- Moves one axis of a small cross slide by hand and must hold its setting without a lock.
- Datum: inner face of the slide's end plate, in mm.
- End plate: 4.76 thick, bore 8.03. The screw is put in from outside.
- Thrust collar: 8 long, bore 8.03, 0.1 behind the plate, with an M3 set screw 4.1 inside the datum.
- Bronze nut, thread M8: over the slide's 10 of travel it works from 8 to 33 inside.
- Free hole beyond: 9 across, 45 deep.
- Knob: bore 8, 14 deep, its hub starting 60 outside, with an M4 set screw at 67.
- Force along the screw: 50 N.
- Oiled weekly, indoors.
- Two in each machine, 400 a year.

Everything inside the plate has to pass an 8.03 bore, so thread and journal are both 8 across. Outside, the shank grows to 10, and its shoulder bears on the plate. The collar closes the other side, which leaves only the 0.1 end play.

- M8 has a pitch of 1.25. Its slope is 1.25/(π × 7.2) = 0.055, below the friction of oiled steel on bronze, about 0.1, so the slide cannot push the screw round.
- The thread reaches 42 inside: 9 past the nut's last position and 3 short of the hole's end.
- The collar's set screw stands in a groove 6 across and 3.15 wide, so the thrust is held by a wall and not by friction alone. At 50 N the neck sees 50/28 = 1.8 N/mm².
- The knob's seat is 7.96, with a flat for its screw.

It is turned from C45 and nickel-plated. Thread, journal and shoulder are cut in one set-up, so that they run true to each other.

The part in CadQuery (millimetres):

```python
"""Lead screw."""

import cadquery as cq


def span(size, middle=0):
    return (middle - size / 2, middle + size / 2)


FLAT_5 = 4.76
PLAY = 0.04
END_PLAY = 0.1
EDGE = 0.3
THREAD_START = {4: 0.5, 5: 0.6, 6: 0.7, 8: 0.9, 10: 1}  # chamfer to below the root
LEAD_D, LEAD_SHANK, LEAD_L = 8, 10, 42
COLLAR_L = 8
COLLAR_GROOVE = (6, 3.15)
COLLAR_AT = -COLLAR_L / 2 - END_PLAY
END_PLATE_T = FLAT_5
KNOB_OUT = 60
KNOB_BORE_L = 14


def make_lead_screw():
    start = THREAD_START[LEAD_D]
    groove_low, groove_high = span(COLLAR_GROOVE[1], COLLAR_AT)
    knob_d = LEAD_D - PLAY
    top = KNOB_OUT + KNOB_BORE_L - 1

    # Half of the turned piece, from (radius, z) points
    screw = (
        cq.Workplane("XZ")
        .polyline([
            (0, -LEAD_L),
            (LEAD_D / 2 - start, -LEAD_L),
            (LEAD_D / 2, -LEAD_L + start),
            (LEAD_D / 2, groove_low),
            (COLLAR_GROOVE[0] / 2, groove_low),
            (COLLAR_GROOVE[0] / 2, groove_high),
            (LEAD_D / 2, groove_high),
            (LEAD_D / 2, END_PLATE_T),
            (LEAD_SHANK / 2, END_PLATE_T),
            (LEAD_SHANK / 2, KNOB_OUT),
            (knob_d / 2, KNOB_OUT),
            (knob_d / 2, top - EDGE),
            (knob_d / 2 - EDGE, top),
            (0, top),
        ])
        .close()
        .revolve(360, (0, 0), (0, 1))
    )

    # Flat for the knob
    flat = (
        cq.Workplane("XY", origin=(0, LEAD_D / 2 - 0.5, KNOB_OUT + 2))
        .box(LEAD_D, LEAD_D / 2 + 0.5, KNOB_BORE_L - 2, centered=(True, False, False))
    )
    return screw.cut(flat)


result = make_lead_screw()
```
